- Stiffens a corner of a light lifting frame against going out of square.
- Datum: the inside corner, where two aluminium box rails, 50 mm wide and 100 mm deep, butt at 90°.
- Both rails have 3 mm walls, and two grooves along each deep side, 10 mm wide and 4 mm deep; the upper one starts 23 mm below the upper face.
- It may not stand above the rails' upper faces, where hoses run.
- Load: up to 0.3 kN m in the frame's plane when a blank is held upright.
- The frame's mass counts against payload.
- 2,400 a year.

A butt joint alone puts the corner's moment into thin rail walls at one line. A triangle in the corner spreads it: with legs that run from 6 to 70 mm from the corner, the force, spread along the leg, acts at its middle, 88 mm from the rail's outer edge, so 0.3 kN m becomes 3.4 kN.

The piece is 10 mm 6061-T6 plate, laser-cut and welded along both legs. Over a 64 × 10 mm leg that force is about 5 MPa. The thickness serves the weld more than the load.

The two sharp points would burn away in welding, so each is cut off square, 8 mm wide. The plate is flat and symmetrical, fits any of the frame's corners either way up, and lies inside the rails' depth, on the flat above their upper grooves. A sharp right-angled corner would meet the weld that joins the rails: a 3 mm bead there would hold both legs about 1.5 mm off. So that corner is taken off too, 6 mm along each leg, and clears the bead by 2 mm.

The model, in FreeCAD:

```python
"""Gusset."""

import FreeCAD as App
import Part
from FreeCAD import Vector

STRIP_THICK = 10
GUSSET = [(6, 0), (70, 0), (70, 8), (8, 70), (0, 70), (0, 6)]  # the inside corner is cut off to clear the weld between the rails

outline = Part.makePolygon([Vector(x, y, 0) for x, y in GUSSET + GUSSET[:1]])
result = Part.Face(outline).extrude(Vector(0, 0, STRIP_THICK))
Part.show(result)
```
